Each pole of a 630 A transfer switch sits in a case split down its middle. Design the right half. Positions are forward and up from the shaft axis.

- Poles stand at 45 mm pitch, clamped by M5 rods at (-23, -79), (74, -43), (75, 85) and (-23, 113).
- The rotor turns in it on a 26 mm journal. Its body reaches 50 mm from the axis and 19.3 mm from the split; its blades sweep a radius of 68 mm and reach 12.5 mm from the split.
- Three copper bars, 30 x 6 mm, have bolts at (40, 130), (-46, 158) and (40, -82), measured at their rear faces. Keys 36 mm wide and 10 high sit 24 mm inward of each bolt. Cable pull is 578 N per bar.
- Two arc chutes hang on 3 mm pegs at (±18, 90) and (±33, 87).
- An M10 nut sits behind each bar, 16 mm across flats and 8.4 mm deep, with a flange 25 x 3 mm. Its bolt ends up to 12.4 mm behind the bar.
- Gas screens 41.5 x 38.6 x 1 mm, centred 5.5 mm forward, cross the flues at heights -65, -60.5, 110 and 114.5.
- Between the poles, phase barriers slide into grooves at the terminals, and auxiliary contact blocks sit in front pockets 13 mm wide. Rockers on 8 mm hubs at (64, 0) work them.
- Control wires cross the poles at (-42, -82), (-40, -65), (61, 106) and (-25, 134).
- A strip 3 mm thick, its rear face 3 mm forward, slides across the poles in front of the rear terminals, from height 137 up; its foot, up to height 140, is 6 mm thick.
- The front cover's 2.9 mm tapping screw enters from the front, 11 mm from the split at height -43.
- Arcs must not reach the next phase; hot gas leaves at top and bottom.
- An earthed plate stands 64 mm behind the shaft; keep 14 mm of insulation path.
- 12,000 a year.

The wall must withstand arcs and insulate while hot, so the half is compression-moulded in BMC. Its rooms open toward the split, which lets one mould form them without slides.

Half the pitch is 22.5 mm. Rooms 19.5 mm deep leave a 3 mm side wall, and with the neighbour's wall 6 mm parts two phases. Ribs stiffen it. The phase barriers' grooves, 2.7 mm deep at their bead, pass over the front 4 mm of both flues; a plain wall would keep only 0.3 mm there, which hot gas would burn through. So the flues' side wall is thickened inward there by 2.7 mm, to 16.8 mm from the split, from 18 to 25 mm forward and at heights 134 to 141 and -93 to -86; that leaves 3 mm. The left half's designer is asked for the same 2.7 mm at the same places. A partition between the chutes starts 52 mm from the shaft beside the blades and 70 mm over them, clear of the rotor's body and the blades' sweep.

Each bar lies in a slot 15.1 mm deep, with a wider room for its key. The key bears on a shoulder 2.9 x 6 mm. Half the pull, 289 N, gives about 17 MPa.

The split would be a short path from the rear terminal to the earthed plate. A groove there takes a tongue on the other half and lengthens it. Recesses round the tie rods register the halves. Flues end in slots above and below. The pilot hole for the front cover's screw is drilled afterwards.

The part in CadQuery (millimetres):

```python
"""Right pole case.

x runs from the split, D forward from the earthed plate (y = -D), z up; the shaft's axis is at D = 64, z = 135.
Source I has the upper front terminal, source II the rear one.
"""

import math

import cadquery as cq

DRAFT = 0.6  # degrees, on all mouldings
CORE_DRAFT, SHUT_OFF = 1, 3  # degrees, in the cores behind the terminals and in the auxiliary pockets
PLAY = 0.2
PILOT = 2.3
PITCH = 45
POLE_Z, STEP_Z = (38, 308), 280
CASE_D, STEP_D, FACE_T = (1, 155), 67, 3
GROOVE_W, GROOVE_BEAD, GROOVE_DEEP = 3, 5.4, 5
GROOVE_ENTRY_W, GROOVE_ENTRY_D = 4.4, 49  # the grooves between the source II terminals widen toward the front
BAR_W = 30
BAR_T = 6
BAR_END = 15
NUT_FLANGE = (25, 3)
FRONT_BAR_D, REAR_BAR_D = 104, 18  # rear faces
SOURCE_1_Z, SOURCE_2_Z, LOAD_Z = STEP_Z - BAR_END, POLE_Z[1] - BAR_END, POLE_Z[0] + BAR_END
TERMINALS = [(FRONT_BAR_D, SOURCE_1_Z, 1), (REAR_BAR_D, SOURCE_2_Z, 1), (FRONT_BAR_D, LOAD_Z, -1)]  # D, z, way out
VENT_D, VENT_W, VENT_FIELD_D, VENT_FIELD_W = (85, 89), 18, (81, 97), 30
AUX_MID = 136
AUX_WINDOW_W = 18
AUX_WINDOW_Z = (98, 179.5)
AUX_POCKET_W = 13
AUX_POCKET_D, AUX_POCKET_Z, AUX_PIT_D, AUX_PIT = 135, (102, 176), 132, (5, 17)  # the pits lie above and below the shaft's height
POLE_SCREW_X, POLE_SCREW_Z, POLE_SCREW_DEEP = 11, 92, 9  # from a pole's middle
AXIS_D = 64
AXIS_Z = 135
ROOM_X = 19.5
ROOM_R = 2
JOURNAL = 26
CHAMBER_D, CHAMBER_Z, FLUE_D, CELLAR_Z = (5, 151), (86, 232), (50, 89), (42, 82)
CASE_WALL, FLUE_ROOF_Z, CASE_BAY_Z, HUMP_H = 4, 268, (98, 186), 44
NUT_POCKET, BOLT_POCKET, POCKET_X = (8.8, 16.4), (13, 11.4), 9.4  # behind a bar: depth, height
CASE_RIB, CASE_RIB_Z, CASE_RIBS_D = 3, 108, (28, 52, 87)
LAP_D, LAP_T, LAP_X = 3.1, 1.8, 8  # the tongue in the seam between the halves
SCREENS_Z, SCREEN_T, SCREEN_LAP = (70, 74.5, 245, 249.5), 1, 1.25
EAR_DOWN = 24
EAR_H = 10
CONTACT_T = 8
TIP_T = 1.25
BLADE_T = 4
BLADE_R = 68
CLAMP_T = 2
BLADE_X = CONTACT_T / 2 + 2 * TIP_T
CLAMP_X = BLADE_X + BLADE_T + CLAMP_T
CHEEK_X = (17.8, 19.3)
CHUTE_PEG = 3
CHUTE_PEGS = [(18, 90), (33, 87)]
PARTITION_R = (52, BLADE_R + 2)  # the wall between the two chutes begins there: beside the blades, over them
SWEEP_X = CLAMP_X + 1.2  # the blades' way through plates and partition
TIE_RODS = [(41, 56), (138, 92), (139, 220), (41, 248)]
SIGNAL_DUCT, FEED_DUCT, DUCT_DIA = (22, 53), (24, 70), 9  # D, z
TAP_DUCTS = [(d + 21, z - EAR_DOWN) for d, z, _ in TERMINALS[:2]]
ROCKER_D = 128
ROCKER_HUB = 8
ROCKER_W = 7
ROCKER_ARM = 15
ROCKER_RECESS = ROCKER_W / 2 + 0.4


def side_plane(x):
    """The plane at x, with D and z as its axes."""
    return cq.Plane(origin=(x, 0, 0), xDir=(0, -1, 0), normal=(-1, 0, 0))


def span(middle, width):
    return middle - width / 2, middle + width / 2


def inset(ends, by):
    return ends[0] + by, ends[1] - by


def rect(u, v, r=0):
    """A rectangle between the ends u and v, with corners of radius r."""
    sketch = cq.Sketch().push([(sum(u) / 2, sum(v) / 2)]).rect(abs(u[1] - u[0]), abs(v[1] - v[0])).reset()
    return sketch.vertices().fillet(r).reset() if r else sketch


def discs(dia, *centres):
    return cq.Sketch().push(list(centres)).circle(dia / 2).reset()


def section(corners, x, by):
    """The wire at x of a right-angled, counterclockwise outline, inset by some width; a third number rounds its corner."""
    points = [cq.Vector(c[0], c[1], 0) for c in corners]
    wire = cq.Workplane(side_plane(x))
    for i, corner in enumerate(corners):
        here, following = points[i], points[(i + 1) % len(points)]
        u, v = (here - points[i - 1]).normalized(), (following - here).normalized()
        tip = here + cq.Vector(0, 0, 1).cross(u + v) * by
        r = corner[2] - u.cross(v).z * by if len(corner) == 3 else 0
        start = tip - u * r
        wire = wire.lineTo(start.x, start.y) if i else wire.moveTo(start.x, start.y)
        if r:
            middle, end = tip + (v - u) * (r * (1 - math.sqrt(0.5))), tip + v * r
            wire = wire.threePointArc((middle.x, middle.y), (end.x, end.y))
    return wire.close().val()


def moulding(corners, start, end):
    """An outline drawn out along x, with draft: it narrows toward the end."""
    by = abs(end - start) * math.tan(math.radians(DRAFT))
    return cq.Workplane(obj=cq.Solid.makeLoft([section(corners, start, 0), section(corners, end, by)], True))


def along_x(sketches, start, end, draft=0):
    """Extrudes each of the sketches. With draft they narrow toward the end."""
    solids = []
    for sketch in sketches:
        solids += cq.Workplane(side_plane(start)).placeSketch(sketch).extrude(start - end, taper=draft).solids().vals()
    return cq.Workplane("XY").newObject(solids)


def along_d(sketch, start, end):
    return cq.Workplane("XZ", origin=(0, -start, 0)).placeSketch(sketch).extrude(end - start)


def room(sketches, deep):
    return along_x(sketches, 0, deep, DRAFT)


AXIS = (AXIS_D, AXIS_Z)

d1, (z0, z1), outer, (flue0, flue1), r = CASE_D[1], POLE_Z, PITCH / 2, FLUE_D, ROOM_R
(back, front), (floor, roof), (bay0, bay1), (hump0, hump1) = CHAMBER_D, CHAMBER_Z, CASE_BAY_Z, span(AXIS_Z, HUMP_H)
behind, bay_d, hump_d, throat_d = (back, flue0 - CASE_WALL), AUX_PIT_D - CASE_WALL, ROCKER_D - 6 - CASE_WALL, STEP_D + 2 * FACE_T + CASE_WALL

case = moulding([(CASE_D[0], z0), (d1, z0), (d1, STEP_Z), (STEP_D, STEP_Z), (STEP_D, z1), (CASE_D[0], z1)], outer, 0)

# arc chamber with its upper flue, lower flue, duct room and a core behind the upper flue
case = case.cut(moulding(
    [(back, floor), (front, floor), (front, bay0), (bay_d, bay0), (bay_d, hump0, r), (hump_d, hump0, r), (hump_d, hump1, r), (bay_d, hump1, r),
     (bay_d, bay1, r), (front, bay1, r), (front, roof, r), (flue1, roof, r), (flue1, STEP_Z - CASE_WALL), (throat_d, STEP_Z - CASE_WALL, r),
     (throat_d, FLUE_ROOF_Z, r), (flue0, FLUE_ROOF_Z, r), (flue0, roof, r), (back, roof)], 0, ROOM_X))
case = case.cut(room([rect(FLUE_D, CELLAR_Z, r), rect(behind, CELLAR_Z, r),
                      rect(behind, (roof + CASE_WALL, SOURCE_2_Z - EAR_DOWN - EAR_H / 2 - CASE_WALL))], ROOM_X))

# cores beside the auxiliary pockets and the rocker
hub = cq.Solid.makeCone(ROCKER_HUB, ROCKER_HUB + 10 * math.tan(math.radians(DRAFT)), 10,
                        cq.Vector(0, -ROCKER_D, AXIS_Z), cq.Vector(1, 0, 0))
case = case.cut(room([rect((AUX_PIT_D, front), inset(CASE_BAY_Z, CASE_WALL), r)], 10).cut(cq.Workplane(obj=hub)))
case = case.cut(room([rect(inset((hump_d, AUX_PIT_D), 3.5), span(AXIS_Z + s * 13, 11), r) for s in (-1, 1)], 13))

# vents, a shallow notch in the upper rear edge, and the slots of the screens before the vents
case = case.cut(room([rect(VENT_D, span(STEP_Z, 10)), rect(inset(FLUE_D, 9), span(floor - 2, 6)),
                      *[rect(span(sum(FLUE_D) / 2 + k * 10, 4), span(z0, 10)) for k in (-1, 0, 1)],
                      rect((0, back), span(z1, 2.4))], VENT_W / 2))
case = case.cut(room([rect(VENT_FIELD_D, span(STEP_Z, 1.4))], VENT_FIELD_W / 2))
case = case.cut(room([rect(inset(FLUE_D, -SCREEN_LAP - 2 * PLAY), span(z, SCREEN_T + 3 * PLAY)) for z in SCREENS_Z], ROOM_X))

# ribs on the side wall
case = case.union(along_x(
    [rect((back - 1, 129), span(CASE_RIB_Z, CASE_RIB)), *[rect(span(d, CASE_RIB), (floor - 1, CASE_RIB_Z)) for d in CASE_RIBS_D],
     rect((TIE_RODS[2][0], front + 1), span(TIE_RODS[2][1], CASE_RIB)), rect(span(TIE_RODS[2][0], CASE_RIB), (185, roof + 1))],
    ROOM_X, BAR_W / 2 + 0.5, DRAFT))

# the flues' side wall is thicker where the beads of the barrier grooves pass over it
case = case.union(along_x(
    [rect((VENT_D[0] - CASE_RIB, flue1 + 1), z) for z in ((CELLAR_Z[0] - 1, CELLAR_Z[0] + 7), (STEP_Z - CASE_WALL - 7, STEP_Z - CASE_WALL + 1))],
    ROOM_X, ROOM_X - GROOVE_BEAD / 2, DRAFT))

# at each terminal: lug pocket, nut pocket, room for the bolt's tip, the room of the bar's keys and its slot
for d, z, way in TERMINALS:
    mouth, keys = (d1, (flue1 + CASE_WALL, front)) if d == FRONT_BAR_D else (STEP_D, behind)
    case = case.cut(room([rect((d, mouth + 1), (z - way * 5, z + way * 17))], 18.5))
    case = case.cut(room([rect((d, mouth + 1), (z - way * BAR_END, z))], 16))
    case = case.cut(room([rect((d - deep, d + 1), span(z, high)) for deep, high in (NUT_POCKET, BOLT_POCKET)], POCKET_X))
    case = case.cut(room([rect((d - NUT_FLANGE[1] - 2 * PLAY, d + 1), span(z, NUT_FLANGE[0] + 2 * PLAY))], NUT_FLANGE[0] / 2 + PLAY))
    case = case.cut(room([rect(keys, span(z - way * EAR_DOWN, EAR_H + 0.5))], ROOM_X))
    case = case.cut(room([rect(span(d + BAR_T / 2, BAR_T + 0.4), (z + way * 17, z - way * 70))], BAR_W / 2 + 0.1))
case = case.union(along_x([discs(13, *TIE_RODS), rect((139, d1 - 1), span(POLE_SCREW_Z, 14))], ROOM_X + 1, 0, DRAFT))

# pegs for the two chutes, and the partition between them
case = case.union(along_x([discs(CHUTE_PEG, *[(AXIS_D + s * d, AXIS_Z + z) for d, z in CHUTE_PEGS for s in (-1, 1)])], ROOM_X, CHEEK_X[0]))
for start, edge in zip(PARTITION_R, (SWEEP_X, 0)):
    case = case.union(along_x([rect(span(AXIS_D, CASE_RIB), (AXIS_Z + start, SCREENS_Z[2] - 2 * SCREEN_T), 1)], ROOM_X, edge, DRAFT))

# slot for the terminal strip
case = case.cut(moulding(
    [(STEP_D - 0.35, STEP_Z - 8.35), (STEP_D + 6.35, STEP_Z - 8.35), (STEP_D + 6.35, STEP_Z - 4.65),
     (STEP_D + 3.35, STEP_Z - 4.65), (STEP_D + 3.35, z1 + 1), (STEP_D - 0.35, z1 + 1)], 0, PITCH / 2))
case = case.cut(room([discs(5.7, *TIE_RODS), discs(ROCKER_HUB + 0.6, (ROCKER_D, AXIS_Z))], PITCH / 2))
case = case.cut(along_x([discs(JOURNAL + PLAY, AXIS), discs(DUCT_DIA, SIGNAL_DUCT, FEED_DUCT, *TAP_DUCTS)], ROOM_X, outer))


def recess(sketches, deep, draft=SHUT_OFF):
    """What is sunk into the outside of half a pole."""
    return along_x(sketches, outer, outer - deep, draft)


# half of the auxiliary pockets and barrier grooves, and cores behind the terminals
pockets = [rect((AUX_POCKET_D, d1 + 1), (AXIS_Z + s * CASE_WALL / 2, z)) for s, z in zip((-1, 1), AUX_POCKET_Z)]
pits = [rect((AUX_PIT_D, d1), [AXIS_Z + s * by for by in AUX_PIT]) for s in (-1, 1)]
barb = rect((d1 - 5, d1 + 1), (AUX_POCKET_Z[1] - 5, AUX_WINDOW_Z[1] + 1.8))  # room for the cover's barb
case = case.cut(recess([barb, *pockets, *pits], AUX_POCKET_W / 2))
case = case.cut(recess([rect((143, d1 + 1), span(AUX_MID + s * 12.5, 5.6)) for s in (-1, 1)], AUX_WINDOW_W / 2))
case = case.cut(recess([rect((ROCKER_D - 6, ROCKER_D + 5), span(AXIS_Z, 2 * ROCKER_ARM + 3))], ROCKER_RECESS, DRAFT))
case = case.cut(recess([rect((d - 12, d - 6), span(z - way * 4, 15), ROOM_R) for d, z, way in TERMINALS], 10, CORE_DRAFT))
for edge, way, start, end in ((STEP_Z, 1, VENT_D[0], d1), (z1, 1, 0, STEP_D), (z0, -1, VENT_D[0], d1)):
    bead_z = edge - way * GROOVE_DEEP
    case = case.cut(along_d(discs(GROOVE_BEAD, (outer, bead_z)), start, end))
    case = case.cut(along_d(rect(span(outer, GROOVE_W), (bead_z, edge + way)), start, end))
case = case.cut(along_d(rect(span(outer, GROOVE_ENTRY_W), (z1 - GROOVE_DEEP, z1 + 1)), GROOVE_ENTRY_D, STEP_D))

# the halves lap along the rear wall and over the source II nut, and register at the tie rods
# the lap keeps 15 in the seam between a source II terminal and the mounting plate
lap_roof = SOURCE_2_Z + NUT_POCKET[1] / 2 + PLAY / 2
lap_back, lap_top = LAP_D - PLAY, lap_roof + LAP_T + PLAY
case = case.cut(room([rect((lap_back, LAP_D + LAP_T + 2 * PLAY), (CHAMBER_Z[0] + 0.5 - PLAY, lap_top)),
                      rect((lap_back, REAR_BAR_D - NUT_FLANGE[1] - 0.5 + 2 * PLAY), (lap_roof - 2 * PLAY, lap_top))], LAP_X + PLAY))
case = case.cut(along_x([discs(9 + 2 * PLAY, *TIE_RODS)], 0, 3))
case = case.cut(along_d(discs(PILOT, (POLE_SCREW_X, POLE_SCREW_Z)), d1, d1 - POLE_SCREW_DEEP))

result = case
```
